A brake on the outside of a microscope arm needs a smooth cover, 200 a year. It fits over a turned drum of 155.8 mm diameter; heights count from the shoulder at the drum's foot. Three M4 threads point inward 7 mm up, 120 degrees apart. The brake is 150 mm across and reaches 63.5 mm, its screw heads 69.5 mm, and the shaft's end 74.5 mm. The brake gives off 26 W while the arm is being moved. Hands and trolleys knock the cover, and it is wiped with disinfectant.

The brief describes a round, deep, closed cup. Spinning forms that from one flat blank over a plain form, with no seam to clean, and soft 3003 aluminium spins well. It also spreads the brake's heat, and powder coat protects it from disinfectant.

The inside diameter is 156.4 mm, and may come out anywhere from 156.0 to 156.8 mm, since spinning commonly leaves such a diameter up to 0.4 mm out either way. So every cup slips over the drum, with 0.1 to 0.5 mm all round, and needs no other centring. Aimed at 156 mm, a cup could come out at 155.6 mm, 0.2 mm smaller than the drum, and would not go on. The inside is masked from the powder, which would take another 0.06 to 0.1 mm on each side; wiping hardly reaches the bare metal there. The wall is 1.9 mm. The closed end has an inside radius of 8 mm, which the metal can follow and which leaves no sharp rim to knock.

The cup is 109 mm deep. That clears the shaft's end by about 33 mm, more than the brake needs. Three 4.5 mm holes, 6.5 mm from the open edge, take the M4 screws from the side, so the end face stays plain. The screws hold the edge 0.5 mm off the drum's shoulder.

CAD program (build123d, mm):

```python
"""Brake cup. Its closed end's outer face is z = 0; its open edge is z = 109, and the drum's shoulder lies at z = 109.5.

UPRIGHT_TOP, CUP_TOP and CUP_SCREW_Z are heights on the arm, from a zero 96.5 below that shoulder.
"""

import math
from typing import NamedTuple
from build123d import *

PX = (1, 0, 0)
PY = (0, 1, 0)
PZ = (0, 0, 1)
NZ = (0, 0, -1)


def polar(r, angle, about=(0, 0)):
    return about[0] + r * math.cos(math.radians(angle)), about[1] + r * math.sin(math.radians(angle))


def disc(r, at=(0, 0)):
    with BuildSketch() as sketch:
        with Locations(at[:2]):
            Circle(r)
    return sketch.sketch


def prism(sketch, z0, z1, draft=0, edge=0):
    """The sketch at z0, drawn to z1; it narrows by the draft, and its far edge is rounded."""
    with BuildPart() as part:
        extrude(Plane.XY.offset(z0) * sketch if z1 > z0 else Plane((0, 0, z0), x_dir=PX, z_dir=NZ) * sketch.mirror(Plane.XZ), abs(z1 - z0), dir=PZ if z1 > z0 else NZ, taper=draft)
        if edge:
            fillet(part.edges().group_by(Axis.Z)[-1 if z1 > z0 else 0], edge)
    return part.part


def turned(outside, inside=()):
    """A revolve through (diameter, z) points that rise in z; inside is the bore."""
    back = list(inside)[::-1] or [(0, outside[-1][1]), (0, outside[0][1])]
    with BuildPart() as part:
        with BuildSketch(Plane.XZ) as section:
            Polygon(*dict.fromkeys((d / 2, z) for d, z in [*outside, *back]), align=None)
        revolve(section.sketch, Axis.Z)
    return part.part


def mouth(at, way):
    """The place of something that goes in at a point along a way; its -z points that way."""
    return Plane(at, x_dir=Vector(way).cross(Vector(PZ if abs(way[2]) < 0.9 else PY)), z_dir=-Vector(way)).location


def level(points, z):
    return [(p[0], p[1], z) for p in points]


PITCH = {3: 0.5, 4: 0.7, 5: 0.8, 6: 1, 8: 1.25, 10: 1.5, 12: 1.75}
TAP_DRILL = {3: 2.5, 4: 3.3, 5: 4.2, 6: 5, 8: 6.8, 10: 8.5, 12: 10.2}
CLEAR = {3: 3.4, 4: 4.5, 5: 5.5, 6: 6.6, 8: 9, 10: 11, 12: 13.5}
LEAD_IN = 0.5


class Cut(NamedTuple):
    """A machined feature: its mouth, the way into the metal, its diameter and depth, or its outline."""
    kind: str
    at: tuple
    way: tuple
    d: float
    depth: float
    outline: object = None
    pitch: float = None  # of a fine thread


def drilled(points, way, d, depth):
    return [Cut("drill", p, way, d, depth) for p in points]


def pilot_depth(cut):
    """How deep the drill's full diameter goes under a tap or reamer."""
    return cut.depth + (3 * (cut.pitch or PITCH[cut.d]) if cut.kind == "tap" else 0.6)


def pilot_drill(cut):
    if cut.kind == "tap":
        return round(cut.d - cut.pitch, 1) if cut.pitch else TAP_DRILL[cut.d]
    return round(cut.d - (0.2 if cut.d <= 13 else 0.5), 1)


def cutter(cut):
    if cut.outline:
        return Solid.extrude(cut.outline, Vector(cut.way) * (-cut.depth if cut.kind == "face" else cut.depth))
    d, depth, point = cut.d, cut.depth, 0.3
    if cut.kind in ("tap", "ream"):
        core, end = pilot_drill(cut), pilot_depth(cut)
        shape = [(0, -end - point * core), (core, -end), (core, -depth), (d, -depth), (d, 0)]
    elif cut.kind == "countersink":
        shape = [(CLEAR[d], -depth), (CLEAR[d], (CLEAR[d] - 2.24 * d) / 2), (2.24 * d, 0)]
    elif cut.kind == "flare":
        shape = [(d, -depth), (d + 2 * depth, 0)]
    elif cut.kind == "seat":
        shape = [(d, -depth), (d, -LEAD_IN), (d + 2 * LEAD_IN, 0)]
    else:
        shape = [(0, -depth - point * d * (cut.kind == "drill")), (d, -depth), (d, 0)]
    return mouth(cut.at, cut.way) * turned(shape)


def machine(cuts):
    """Takes the features out of the part that is being built."""
    for kind in dict.fromkeys(c.kind for c in cuts):
        add([cutter(c) for c in cuts if c.kind == kind], mode=Mode.SUBTRACT)


UPRIGHT_TOP = 96
CUP_TOP = 206
CUP_WALL = 1.9
CUP_R, CUP_SCREW_Z = 78.2, 103.5  # the inside may be 156.0 to 156.8 across, never less, and is masked from the powder
CUP_SCREWS = [(tuple(Vector(*polar(1, a)) * -1), a) for a in (30, 150, 270)]
CUP_DEPTH, CUP_CORNER = CUP_TOP - UPRIGHT_TOP - 1, 8
CUP_HOLES = [c for way, a in CUP_SCREWS for c in drilled(level([polar(CUP_R + CUP_WALL, -a)], CUP_TOP - CUP_SCREW_Z), (way[0], -way[1], 0), CLEAR[4], 4)]

with BuildPart() as part:
    add(prism(disc(CUP_R + CUP_WALL), CUP_DEPTH, 0, edge=CUP_CORNER + CUP_WALL))
    add(prism(disc(CUP_R), CUP_DEPTH, CUP_WALL, edge=CUP_CORNER), mode=Mode.SUBTRACT)
    machine(CUP_HOLES)

result = part.part
```
